- Foot of a six-axis robot arm; 1,000 a year. Datum: floor, on the turning axis; X forward, Y left, mm.
- Floor: M24 anchors at ±280/±370, ±325/±325, ±370/±280; 16 mm pins at (312, −362), (362, 312).
- Reducer at z 225: 400 pilot, sixteen M16 on 310 from below, pin at x −155, oil drain at (180, 34). Cable tube's flange, 160 × 6, in its centre.
- Stop block, 40 × 40, underside z 226, slides ±90 along Y at x −285. Its plate lies at z 300: M10 at x −342, y ±35/±100; 16 mm dowels at (−340, ±68). Block's foot and plate each pass on 115 kN.
- A dog sweeps radius 306 above z 244.
- Connector box behind, on a face that leans 10° forward through x −388, z 165: M8 at 180 × 170 (up × across), cable window 92 × 144.
- Cable clamp: M6, 70 apart, at x −240, z 100.
- Gauge M10 × 1 at x 268, z 225.
- Tray at z 12: six M6.
- Forks: 150 × 60.
- Tilt 49,000 Nm, twist 35,000 Nm; in a crash on the stop block, twist 2 × 115 kN × 0.285 m = 65,600 Nm.

The tilt is modest at the anchors. It is worst toward a corner, where three of them carry it: 49,000 Nm / 0.92 m / 3 = 17.8 kN each. A crash's twist shears them with 65,600 Nm / 0.46 m / 12 = 11.9 kN each. What matters is a stiff path from the reducer's seat to the feet. I cast a flared shell in ductile iron over one large core, with 14 mm walls and feet 32 mm thick. Round the reducer's seat the roof thickens to 24 mm, to carry the tilt into the walls.

A block at the rear rises to z 300 and carries plate and connector box. In front of it a trough, 16 mm deep, catches the stop block's foot, so that the plate takes only half of a crash.

Openings of 173 × 76 mm in the front and rear walls admit the forks. A niche in front gives access to the drain plug.

Sole, seat and tower top have 4 mm of stock for milling. The casting is too large to tumble, so these faces get a 0.5 mm chamfer where hands meet them.

The model, in build123d:

```python
"""Base."""

import math
from functools import cache
from types import SimpleNamespace as Sizes
from typing import NamedTuple
from build123d import *

WAYS = {"+X": (1, 0, 0), "-X": (-1, 0, 0), "+Y": (0, 1, 0), "-Y": (0, -1, 0), "+Z": (0, 0, 1), "-Z": (0, 0, -1)}
PITCH = {3: 0.5, 4: 0.7, 5: 0.8, 6: 1, 8: 1.25, 10: 1.5, 12: 1.75, 16: 2}
CLEARANCE = {3: 3.4, 4: 4.5, 5: 5.5, 6: 6.6, 8: 9, 10: 11, 12: 13.5, 16: 17.5}
SCREW_HEAD = {3: 5.5, 4: 7, 5: 8.5, 6: 10, 8: 13, 10: 16, 12: 18, 16: 24}  # ISO 4762
STOCK = 4  # left on the large castings for machining
DRAFT = 1.5
LEAD_IN = 0.5  # chamfer on seats, spigots and shaft ends
EDGE_BREAK = 0.5  # round the milled faces of castings that are too large to tumble
DRILL_POINT, JIG_DRILL_POINT = 140, 118
SLIP = -0.04


class Screws(NamedTuple):
    """A pattern of socket cap screws, class 12.9, set with thread locker; grip is what they clamp."""
    size: int
    length: float
    grip: float
    spots: tuple


class Holes(NamedTuple):
    """Holes that go down from a plane. kind: drilled, jig-drilled, reamed, bored, tapped, tapped through, or sunk (flat-bottomed)."""
    name: str
    plane: Plane
    d: float
    depth: float
    spots: tuple = ((0, 0),)
    kind: str = "drilled"
    pitch: float = 0


class Recess(NamedTuple):
    """A round cut that stands on a plane. cored: the hole that is there before; island: a spigot that stays; mouth: height of a seat's or spigot's lead-in."""
    name: str
    plane: Plane
    d: float
    height: float
    cored: float = 0
    island: float = 0
    mouth: float = 0


class Flat(NamedTuple):
    """An open face, milled down to a plane."""
    name: str
    plane: Plane
    length: float
    width: float
    height: float


class Groove(NamedTuple):
    """A groove of diameter d, cut from the side into a bore or a mantle; it stands on its plane."""
    name: str
    plane: Plane
    bore: float
    d: float
    width: float


class Cone(NamedTuple):
    """A long lead-in under a plane, which closes a seal on its way into a bore of diameter d; the angle is to the axis."""
    name: str
    plane: Plane
    d: float
    depth: float
    angle: float


class Ring(NamedTuple):
    """An O-ring in a rebate of diameter d under a joint face; the mating face squeezes it by a quarter."""
    plane: Plane
    bore: float
    cord: float
    d: float


def on(way, x=0, y=0, z=0):
    """The plane at a point that looks one of the six ways."""
    return Plane((x, y, z), WAYS["+Z" if way[1] == "X" else "+X"], WAYS[way])


def polar(radius, angle):
    return radius * math.cos(math.radians(angle)), radius * math.sin(math.radians(angle))


def circle_of(d, count):
    return tuple(polar(d / 2, (k + 0.5) * 360 / count) for k in range(count))


def both_sides(*spots):
    return tuple((x, side * y) for x, y in spots for side in (1, -1))


def corners_of(x, y):
    return both_sides((x, y), (-x, y))


def clearance(name, plane, screws, depth=None):
    return Holes(name, plane, CLEARANCE[screws.size], (depth or screws.grip) + 1, screws.spots)


def tapped(name, plane, screws, through=0):
    pitch = PITCH[screws.size]
    depth = through or math.ceil(screws.length - screws.grip + 1.5 * pitch)
    return Holes(name, plane, screws.size, depth, screws.spots, "tapped through" if through else "tapped", pitch)


def sunk(name, under_heads, screws, height):
    return Holes(name, under_heads.offset(height), SCREW_HEAD[screws.size] + 1, height, screws.spots, "sunk")


def rebate_depth(cord):
    return round(0.76 * cord, 1)


def mouth_of(cone):
    return cone.d + 2 * cone.depth * math.tan(math.radians(cone.angle))


def pilot(d):
    """The bore for a bought unit's spigot, with room for the scatter of both."""
    return d + (0.16 if d > 220 else 0.1)


def deep_oil_port(plane, size, passage, depth):
    return Holes("oil port", plane, size, 14, kind="tapped", pitch=PLUG_PITCH[size]), Holes("oil port", plane, passage, depth, kind="jig-drilled")


def gauge_port(plane):
    return Holes("gauge cartridge", plane, CARTRIDGE.thread, CARTRIDGE.stud, kind="tapped through", pitch=CARTRIDGE.pitch)


def gauge_over(notch):
    """The seat of the cartridge that faces a notch."""
    return notch.offset(CARTRIDGE.gap + CARTRIDGE.tip + CARTRIDGE.stud)


def dowel_holes(plane, dowel, spots):
    return Holes("dowel holes", plane, dowel.d, dowel.length / 2, spots, "reamed")


DOWEL = Sizes(d=10, length=24, land=2, waist=7)
STOP_DOWEL = Sizes(d=16, length=50)  # ISO 8734
A1_UNIT = Sizes(length=150, start=43, flange=(43, 120), nose_d=484, flange_d=484, spigot_d=420, hub_d=400, race_d=396, ball=22, bore=146,
                case_screws=Screws(12, 100, 77, circle_of(452, 24)), carrier_screws=Screws(16, 55, 30, circle_of(310, 16)),
                pins=68, pin_d=9, pin_circle=378, throw=1.9, crank_d=62, module=2, sun=94, planet=44, gears=(152, 168))
WRIST_SCREWS = Screws(10, 180, 152, both_sides(*(polar(108, 90 + side * (16 + 12.5 * k)) for side in (1, -1) for k in range(5))))
WRIST_UNIT_SCREWS = Screws(10, 100, 77, both_sides((0, 108)))  # keep the wrist together while it is off the arm
A4_UNIT = Sizes(length=84, start=4, flange=(38, 68), nose_d=196, flange_d=236, spigot_d=194, hub_d=166, race_d=180, ball=13, bore=62,
                pins=72, pin_d=4, pin_circle=172, throw=0.8, crank_d=26, eccentric=76, posts=60,
                case_screws=WRIST_SCREWS._replace(spots=WRIST_SCREWS.spots + WRIST_UNIT_SCREWS.spots), carrier_screws=Screws(8, 30, 16, circle_of(142, 16)))
A5_UNIT = Sizes(length=96, start=8, flange=(72, 90), nose_d=180, flange_d=212, spigot_d=180, hub_d=152, race_d=166, ball=13, bore=50,
                pins=74, pin_d=3.6, pin_circle=158, throw=0.7, crank_d=26, eccentric=62, posts=54,
                case_screws=Screws(8, 50, 34, circle_of(197, 24)), carrier_screws=Screws(12, 35, 18, both_sides(*(polar(62, 28 + 19 * k) for k in range(5)))))
A6_UNIT = Sizes(length=66, start=13, flange=(13, 36), nose_d=200, flange_d=200, spigot_d=164, hub_d=138, race_d=150, ball=10, bore=30,
                pins=132, pin_d=1.8, pin_circle=142, throw=0.35, crank_d=24, eccentric=42, posts=45,
                case_screws=Screws(8, 40, 23, circle_of(182, 12)), carrier_screws=Screws(8, 25, 11, circle_of(119, 16)))
A1_UNIT.fit = A4_UNIT.fit = A5_UNIT.fit = A6_UNIT.fit = SLIP
A1_UNIT.dowels = ((-155, 0),)  # lines up the screws' holes
A5_UNIT.dowels = (polar(62, 150),)
PLUG_PITCH = {10: 1, 18: 1.5}
CARTRIDGE = Sizes(thread=10, pitch=1, stud=12, across=22, height=8, tip=4, gap=3, travel=4.65)  # its pin stands out by tip, clears the next link by gap, and meets the notch after travel
CLAMP = Sizes(width=88, height=68, length=30, bore=50, insert=39, spots=both_sides((0, 35)))  # DIN 3015 block clamp
INNER_CLAMP_SCREWS = Screws(6, 90, 28, CLAMP.spots)  # from behind, through the near half into the far one
BASE_HALF, FOOT_HEIGHT, SKIRT_Z, BASE_WALL, BASE_TOP = 415, 32, 12, 14, 225
BASE_ROWS = [(SKIRT_Z, 0, 356, 208, 410), (192, 0.06, 250, 138, 395), (205, 0.06, 236, 128, 381), (213, 0.06, 219, 108, 262)]
ROOF_UNDERSIDE = Plane((0, 0, BASE_ROWS[-1][0] - BASE_WALL), z_dir=(BASE_ROWS[-1][1], 0, 1))
HAUNCH = [(174, 4), (188, -10, 10), (222, -10, 60), (320, 4)]  # radius, height over the roof's underside: a ring that carries the A1 seat into the walls
FOOT = [(BASE_HALF, 292, 25), (296, BASE_HALF, 25), (226, BASE_HALF, 12), (170, 330), (300, 150), (372, 186), (BASE_HALF, 246, 25)]
ANCHOR_SPOTS = corners_of(280, 370) + corners_of(325, 325) + corners_of(370, 280)  # for M24
TUNNEL = [(92, 205, 20), (92, 378, 20), (168, 372, 20), (168, 205, 20)]  # z, y: for a fork-lift truck
NICHE = [(214, -52, 10), (214, 52, 10), (345, 135), (345, -135)]
NICHE_Z = 100
TOWER_TOP, TOWER_HALF, TOWER_FRONT = 300, 133, -318
PANEL = Plane(Pos(-388, 0, 165) * Rot(0, 10, 0) * on("-X").location)  # the tower's leaning back
A1_SEAT = on("+Z", z=BASE_TOP)
GUARD = Sizes(bore=139, d=145, flange_d=160, flange=6, length=238)
STOP = Sizes(x=-285, length=40, width=40, tenon=24, drop=74, travel=90, plate=25, play=1)
TROUGH = Sizes(top=240, depth=16, wall=10, play=0.8)
STOP_DOWELS = both_sides((-340, 68))
STOP_PLATE_SCREWS = Screws(10, 40, STOP.plate, both_sides((-342, 35), (-342, 100)))
DOG = Sizes(inner=203, outer=256, bow=200, sweep=42, back=164, plate=24, reach=306, half=20, height=48, blend=11, buffer_x=285, key=12, key_angle=30, play=0.15)
BOX = Sizes(width=240, height=256, depth=130, lip=28, sheet=3, lid=2, gasket=3, gap=2)
BASE_WINDOW = (92, 144)
BOX_SCREWS = Screws(8, 16, BOX.sheet, corners_of(90, 85))
BASE_CLAMP = on("+Z", -240, 0, 100)
TRAY_SEAT = on("-Z", z=SKIRT_Z)  # the cables' loop round A1 lies on a tray
TRAY_SHEET, TRAY_LINER = 2, 2  # steel, and the acetal that the loop glides on
TRAY_SCREWS = Screws(6, 12, TRAY_SHEET + TRAY_LINER, both_sides((-402, 80), (0, 402), (362, 60)))
A1_NOTCH = on("-Z", 268)  # under the stop dog
DOG_Z = BASE_TOP + A1_UNIT.flange[0] - DOG.plate
BASE_GAUGE = gauge_over(A1_NOTCH.offset(-DOG_Z))
BASE_LUG = [(203, 194), (249, 212, 4), (250, 225), (284, 225, 3), (283, 237, 3), (240, 237, 3), (238, 227), (203, 227)]  # x, z: over the niche
LUG_WIDTH = 28
DRAIN = Sizes(x=180, y=34, d=10)  # the A1 oil runs from the output seal down through carrier and base to a plug in the niche
BASE_PLUG = on("+X", 220, DRAIN.y, 206)
DRAIN_RING = Ring(on("+Z", DRAIN.x, DRAIN.y, BASE_TOP), 14, 2.5, 19)
BASE_CUTS = [
    *[Flat("sole", on("-Z", x, y), 270, 290, STOCK) for x, y in corners_of(292, 282)],
    Holes("anchor holes", on("-Z"), 26, FOOT_HEIGHT + 1, ANCHOR_SPOTS, "sunk"),
    Holes("locating pin holes", on("-Z"), 16, FOOT_HEIGHT + 1, ((312, 362), (362, -312)), "reamed"),
    sunk("spot faces of the carrier screws", on("-Z", z=BASE_TOP - A1_UNIT.carrier_screws.grip), A1_UNIT.carrier_screws, 8),
    Recess("rim of the A1 seat", A1_SEAT.offset(3), 430, STOCK, cored=138),
    Recess("pilot of the A1 carrier", A1_SEAT, pilot(A1_UNIT.hub_d), 3, cored=138, mouth=3),
    Recess("seat of the guard tube", A1_SEAT.offset(-GUARD.flange), GUARD.flange_d, GUARD.flange, cored=138, mouth=GUARD.flange),
    clearance("carrier screws", A1_SEAT, A1_UNIT.carrier_screws),
    dowel_holes(A1_SEAT, DOWEL, A1_UNIT.dowels),
    Holes("rebate round the drain", DRAIN_RING.plane, DRAIN_RING.d, rebate_depth(DRAIN_RING.cord), kind="sunk"),
    Holes("drain", DRAIN_RING.plane, DRAIN.d, 22),
    *deep_oil_port(BASE_PLUG, 18, DRAIN.d, 42),
    Flat("top of the tower", on("+Z", -342, 0, TOWER_TOP), 70, 280, STOCK),
    tapped("stop plate screws", on("+Z", z=TOWER_TOP), STOP_PLATE_SCREWS),
    dowel_holes(on("+Z", z=TOWER_TOP), STOP_DOWEL, STOP_DOWELS),
    tapped("connector box screws", PANEL, BOX_SCREWS),
    clearance("clamp screws", BASE_CLAMP, INNER_CLAMP_SCREWS),
    tapped("tray screws", TRAY_SEAT, TRAY_SCREWS),
    gauge_port(BASE_GAUGE),
    Holes("threads in the niche", on("+Z", z=NICHE_Z), 8, BASE_WALL, both_sides((270, 36)), "tapped through", PITCH[8]),
]
BASE_RIMS = [on("-Z"), A1_SEAT.offset(3), on("+Z", z=TOWER_TOP)]  # milled faces whose edges a hand meets


def outline(corners):
    """A sketch through corners (x, y) or (x, y, fillet radius)."""
    area = sum(a[0] * b[1] - b[0] * a[1] for a, b in zip(corners, [*corners[1:], corners[0]]))
    with BuildSketch() as sketch:
        Polygon(*[c[:2] for c in (corners if area > 0 else corners[::-1])], align=None)
        for x, y, radius in (c for c in corners if len(c) == 3):
            fillet(sketch.vertices().sort_by_distance((x, y, 0))[0], radius)
    return sketch.sketch


def rectangle(length, width, radius, x=0, y=0):
    return [(x + a * length / 2, y + b * width / 2, radius) for a, b in ((-1, -1), (1, -1), (1, 1), (-1, 1))]


def prism(corners, plane, height, taper=0):
    """An outline on a plane, extruded."""
    with BuildPart() as part:
        extrude(plane * outline(corners), amount=abs(height), dir=plane.z_dir * math.copysign(1, height), taper=taper)
    return part.part


def turned(corners, plane=Plane.XY):
    """An outline of (radius, height), revolved about a plane's normal."""
    with BuildPart() as part:
        revolve(plane.location * Rot(0, 0, 37) * Plane.XZ.location * outline(corners), axis=Axis(plane.origin, plane.z_dir))
    return part.part


def drum(d, low, high, plane=Plane.XY, bore=0):
    return turned([(bore / 2, low), (d / 2, low), (d / 2, high), (bore / 2, high)], plane)


def hoop(corners):
    """A section for a loft through corners (x, y, z, blend): each corner is rounded off over its blend."""
    sides = []
    for here, there in zip(corners, [*corners[1:], corners[0]]):
        start, run = Vector(here[:3]), Vector(there[:3]) - Vector(here[:3])
        share = min(1 / run.length, 0.9 / max(here[3] + there[3], 1))
        sides.append((start + run * here[3] * share, start + run * (1 - there[3] * share)))
    edges = []
    for k, corner in enumerate(corners):
        if corner[3]:
            edges.append(Edge.make_bezier(sides[k - 1][1], corner[:3], sides[k][0]))
        edges.append(Edge.make_line(*sides[k]))
    return Wire(edges)


def drilling(holes):
    """Diameter and full depth of the drill that goes first."""
    if holes.kind.startswith("tapped"):
        return round(holes.d - holes.pitch, 2), holes.depth + 3 * holes.pitch
    return (holes.d - 0.3, holes.depth + 2) if holes.kind == "reamed" else (holes.d, holes.depth)


def point_of(d, angle=DRILL_POINT):
    return d / 2 / math.tan(math.radians(angle / 2))


def removed_by(cut):
    """The solids that a machined feature takes away."""
    if isinstance(cut, Flat):
        return [prism(rectangle(cut.length, cut.width, 1), cut.plane, cut.height + 1)]
    if isinstance(cut, Groove):
        return [drum(cut.d, 0, cut.width, cut.plane) if cut.d > cut.bore else drum(cut.bore + 10, 0, cut.width, cut.plane, cut.d)]
    r = cut.d / 2
    if isinstance(cut, Cone):
        return [turned([(0, -cut.depth), (r, -cut.depth), (mouth_of(cut) / 2, 0), (0, 0)], cut.plane)]
    if isinstance(cut, Recess):
        if cut.island:
            core = cut.island / 2
            wall = [(core, 0), (r, 0), (r, cut.height + 1), (core - LEAD_IN, cut.height + 1), (core - LEAD_IN, cut.mouth), (core, cut.mouth - LEAD_IN)]
        elif cut.mouth:
            wall = [(0, 0), (r, 0), (r, cut.mouth - LEAD_IN), (r + 2 * LEAD_IN, cut.mouth + LEAD_IN), (0, cut.mouth + LEAD_IN)]
        else:
            wall = [(0, 0), (r, 0), (r, cut.height + 0.5), (0, cut.height + 0.5)]
        return [turned(wall, cut.plane)]
    d, depth = drilling(cut)
    wall = [(0, 0.5), (r, 0.5), (r, -cut.depth)]
    if cut.kind == "tapped through":
        wall[-1] = (r, -cut.depth - 2 * cut.pitch)
    if d < cut.d:
        wall += [(d / 2, wall[-1][1]), (d / 2, -depth)]
    angle = {"sunk": 180, "bored": 180, "jig-drilled": JIG_DRILL_POINT}.get(cut.kind, DRILL_POINT)
    hole = turned([*wall, (0, -depth - point_of(d, angle))])
    return [cut.plane.location * Pos(x, y) * hole for x, y in cut.spots]


def machine(*cuts):
    """Cuts machined features into the part that is being built."""
    if cuts:
        add([solid for cut in cuts for solid in removed_by(cut)], mode=Mode.SUBTRACT)


def rims(piece, plane):
    """The outlines of a piece's faces that lie in a plane."""
    return [face.outer_wire() for face in piece.faces().filter_by(GeomType.PLANE)
            if face.normal_at().dot(plane.z_dir) > 0.9999 and abs(plane.to_local_coords(face.center()).Z) < 0.01]


def break_edges(piece, planes):
    """Chamfers those outlines on the part that is being built."""
    chamfer([edge for plane in planes for rim in rims(piece, plane) for edge in rim.edges()], EDGE_BREAK)


def base_body(inset=0):
    """The base's flared body, or the room so far inside it."""
    sections = []
    for k, (z, fall, reach, x, y) in enumerate(BASE_ROWS):
        z, reach, x, y = z - inset * (1 if k else 1.5), reach - inset * (0.8 if k else 0.4), x - inset * (0.7 if k else 0.3), y - inset
        bow = 2 * reach - x - 14
        corners = [(bow, 0, 900), (x, y, 55), (-x, y, 55), (-bow, 0, 900), (-x, -y, 55), (x, -y, 55)]
        sections.append(hoop([(u, v, z - fall * u, blend) for u, v, blend in corners]))
    return Solid.make_loft(sections, ruled=True)


def tower(inset=0, top=TOWER_TOP + STOCK, front=TOWER_FRONT):
    """The block at the base's rear, which carries connector box and trailing stop."""
    sections = []
    for z, taper in ((SKIRT_Z - inset, 0), (top, top / 50)):
        back = PANEL.origin.X + (z - PANEL.origin.Z) * PANEL.x_dir.X / PANEL.x_dir.Z + inset
        half = TOWER_HALF + 6 - taper - inset
        sections.append(hoop([(back, -half, z, 8), (front - taper, -half, z, 8), (front - taper, half, z, 8), (back, half, z, 8)]))
    return Solid.make_loft(sections, ruled=True)


def drain_boss():
    return prism(rectangle(30, 34, 3, BASE_PLUG.origin.X - 15, DRAIN.y), on("+Z", z=188), 36, 1)


@cache
def base_skin():
    with BuildPart() as part:
        add(base_body())
        with BuildSketch(on("+Z", z=SKIRT_Z)):  # the skirt between the feet
            Ellipse(384, 560)
            Rectangle(2 * BASE_HALF, 560, mode=Mode.INTERSECT)
        with BuildSketch(on("+Z", z=FOOT_HEIGHT - 3)):
            Ellipse(382, 558)
            Rectangle(2 * BASE_HALF, 556, mode=Mode.INTERSECT)
        loft()
        for x, y in corners_of(1, 1):
            foot = [(x * c[0], y * c[1], *c[2:]) for c in FOOT]
            add([prism(foot, on("+Z", z=SKIRT_Z), height - SKIRT_Z, 2) for height in (FOOT_HEIGHT, -STOCK)])
        add(turned([(0, 185), (211, 185), (208, BASE_TOP + 3 + STOCK), (0, BASE_TOP + 3 + STOCK)]))
        add(tower(front=TOWER_FRONT + 6))
        add(prism(rectangle(190, 2 * TOWER_HALF, 8, -265), on("+Z", z=SKIRT_Z + 2), BASE_TOP - SKIRT_Z - 1, DRAFT))
        trough = STOP.width + 4, STOP.length + 2 * (STOP.travel + TROUGH.play)
        add(prism(rectangle(trough[0] + 2 * TROUGH.wall + 8, 2 * TOWER_HALF - 12, 8, STOP.x - 4), on("+Z", z=BASE_TOP), TROUGH.top - BASE_TOP, DRAFT))
        add(prism(rectangle(*trough, 4, STOP.x), on("+Z", z=TROUGH.top), -TROUGH.depth, 2), mode=Mode.SUBTRACT)
        add(drain_boss())
    return part.part


@cache
def base_casting():
    with BuildPart() as room:
        add(base_body(BASE_WALL))
        add(tower(24, 200, -190))
        add(drum(392, BASE_TOP - 33, 300), mode=Mode.SUBTRACT)
        add(turned(HAUNCH, ROOF_UNDERSIDE), mode=Mode.SUBTRACT)
        add(prism([(200, -62), (200, 62), (345, 154), (345, -154)], on("+Z", z=NICHE_Z - BASE_WALL), 200), mode=Mode.SUBTRACT)
        add(prism(rectangle(36, 600, 8), BASE_CLAMP, -INNER_CLAMP_SCREWS.grip), mode=Mode.SUBTRACT)  # bridge for the cable clamp
    with BuildPart() as part:
        add(base_skin())
        add(room.part, mode=Mode.SUBTRACT)
        add(turned([(0, 180), (90, 180), (70, 200), (70, 240), (0, 240)]), mode=Mode.SUBTRACT)
        add([prism(TUNNEL, on(way).offset(-BASE_HALF), 2 * BASE_HALF) for way in ("+X", "-X")], mode=Mode.SUBTRACT)
        add(prism(NICHE, on("+Z", z=NICHE_Z), 140), mode=Mode.SUBTRACT)
        add([drain_boss(), prism(BASE_LUG, on("-Y", 0, LUG_WIDTH / 2, 0), LUG_WIDTH)])
        add(prism(rectangle(*BASE_WINDOW, 20), PANEL.offset(5), -40), mode=Mode.SUBTRACT)
    return part.part


with BuildPart() as part:
    add(base_casting())
    machine(*BASE_CUTS)
    break_edges(part.part, BASE_RIMS)

result = part.part
```
